On each side of a small indoor vehicle, the nose cover meets the side panel at an upright seam. Above the scanner's slot this seam needs a support that also ties a deck to the frame above it.

Requirements, measured from the deck's top face and from the seam:
- The deck is 2.5 mm thick. The underside of the top frame, 4 mm thick, is 104 mm above it. Both are welded to the part and can be cut to suit.
- Both covers lie flat against its outer face.
- The nose cover is held by two M4 screws 13 mm ahead of the seam, at heights of 16.5 and 81.5 mm, and is taken off for service.
- It carries half of a 1 kg cover and a push of 100 N by hand.
- Its place must be fixed before welding.
- 600 a year, for left and right.

A flat strip does this job, laser-cut from 4 mm S235. At 42 mm wide it reaches 21 mm to each side of the seam, so both cover edges have a backing and the screws sit 8 mm from its edge. A push of 100 N at mid-height gives 2.6 N m, or about 23 N/mm².

The thickness also serves the screws: M4 finds more than five threads in 4 mm, so no nuts are needed behind the cover. The two holes are drilled and tapped after welding, from a jig, because heat would shift threads cut earlier.

One 16 mm tab at each end enters the deck and the top frame. Each is 0.5 mm shorter than its plate is thick, so nothing stands proud. Being flat, with its holes square through it, the strip fits either side of the vehicle.

The part in FreeCAD (millimetres):

```python
"""Upper pillar."""

import math
import FreeCAD as App
import Part
from FreeCAD import Vector

HEIGHT = 330
SKIN = 1.5
SEAM_X = 275
SKIN_TOP = HEIGHT - SKIN
SLOT_Z = (185, 218)
BROW_SCREWS = (237, 302)
END_SCREW_X = 288
FRAME_T = 4
DECK_T = 2.5
FRAME_Z = SKIN_TOP - FRAME_T
TAB_W = 16
TAB_SHORT = 0.5
PILLAR_W = 42
UPPER_DECK_TOP = SLOT_Z[1] + DECK_T


def tabs(plate, t, spots, edge, into):
    """Adds tabs at x = spots to the edge at y = edge of a plate t thick; into: the thickness of the plate that they enter, negative toward -y."""
    reach = into - math.copysign(TAB_SHORT, into)
    y = min(edge, edge + reach)
    return plate.fuse([Part.makeBox(TAB_W, abs(reach), t, Vector(x - TAB_W / 2, y, 0)) for x in spots])


def pillar(width, z0, z1, holes, below=0, above=0):
    """Makes a strip behind the covers, tapped M4 after welding; x from its middle, y the height above the floor. below, above: the plates that its tabs enter."""
    plate = Part.makeBox(width, z1 - z0, FRAME_T, Vector(-width / 2, z0, 0))
    for edge, into in ((z0, -below), (z1, above)):
        if into:
            plate = tabs(plate, FRAME_T, [0], edge, into)
    plate = plate.cut([Part.makeCylinder(4 / 2, FRAME_T, Vector(x, y, 0)) for x, y in holes])
    return plate.removeSplitter()


result = pillar(PILLAR_W, UPPER_DECK_TOP, FRAME_Z, [(END_SCREW_X - SEAM_X, z) for z in BROW_SCREWS], DECK_T, FRAME_T)
Part.show(result)
```
